On this robot a servo-driven fork raises and lowers a probe rod. We need the piece that joins the two, 100 a year.

Take the middle of the fork's flat web as origin, x along the lift axis, y forward and z along the rod. The web is 28 mm wide in y and has two M3 threads, at (-3, -7) and (12, -7), 3 mm deep.

The rod is 20 mm square slotted profile, 146 mm long, about 70 g. To pass the camera head it must stand with its middle at x 18 and its rear face at y 12, starting at z 58. M4 screws go into its rear slot at z 66 and 81.

A 250 g sensor sits at the rod's end. Lowered, the rod lies level and the weight pulls toward +y. It works outdoors and gets bumped.

The web and the rod's rear face are at right angles, so one bend joins them. I use 3 mm steel S355, laser-cut, folded, tumbled and zinc-plated. Steel is about three times as stiff as aluminium of the same thickness, and any bending here shows at the sensor.

The foot lies on the web and is 36 mm long in x, which covers both M3 screws and reaches under the offset rod. The wall rises 88 mm with its front face at y 12, against the rod. It is 36 mm wide at the foot and tapers to the rod's 20 mm by z 58, which saves weight on the moving end.

With the rod level, the moment at the lower M4 hole is about 0.38 N m. Over 15.5 x 3² / 6 mm³ that is 16 MPa, so bumps have ample reserve.

The foot's screws sit 13 mm behind the start of the bend, over which the load pries. They share about 45 N. Their holes are 3.4 mm, the rod's 4.5 mm.

The part in OpenSCAD (millimetres):

```openscad
// Probe link.

$fn = 96;

PROFILE = 20;
LIFT_FORK = [24, 28];
LINK_T = 3;
LINK_H = 88;
LINK_SIDE = 18;
LINK_Y = 9;
LINK_HOLES = [66, 81];
LINK_FOOT_HOLES = [[-3, -7], [12, -7]];
ROD_Z = 58;

left = -8;
right = LINK_SIDE + PROFILE / 2;
eps = 0.01;

function arc(centre, r, from, to, steps = 24) =
    [for (i = [0 : steps])
        let (a = from + (to - from) * i / steps)
        centre + r * [cos(a), sin(a)]];

module holes(d, z0, z1, at = [[0, 0]]) {
    for (p = at)
        translate([p[0], p[1], z0 - eps])
            cylinder(d = d, h = z1 - z0 + 2 * eps);
}

// A strip of thickness t from the foot's end up to height h, bent with an inside radius of t.
module folded(start, back, h, t) {
    bend = [back - 2 * t, 2 * t];
    polygon(concat(
        [[start, 0]],
        arc(bend, 2 * t, -90, 0),
        [[back, h], [back - t, h]],
        arc(bend, t, 0, -90),
        [[start, t]]
    ));
}

difference() {
    translate([left, 0, 0])
        rotate([90, 0, 90])
            linear_extrude(right - left)
                folded(-LIFT_FORK[1] / 2, LINK_Y + LINK_T, LINK_H, LINK_T);

    rotate([90, 0, 0])
        linear_extrude(40, center = true)
            polygon([
                [left - eps, 10],
                [left, 10],
                [right - PROFILE, ROD_Z],
                [right - PROFILE, LINK_H + eps],
                [left - eps, LINK_H + eps]
            ]);

    holes(3.4, 0, LINK_T, LINK_FOOT_HOLES);

    rotate([90, 0, 0])
        holes(4.5, -20, 20, [for (z = LINK_HOLES) [LINK_SIDE, z]]);
}
```
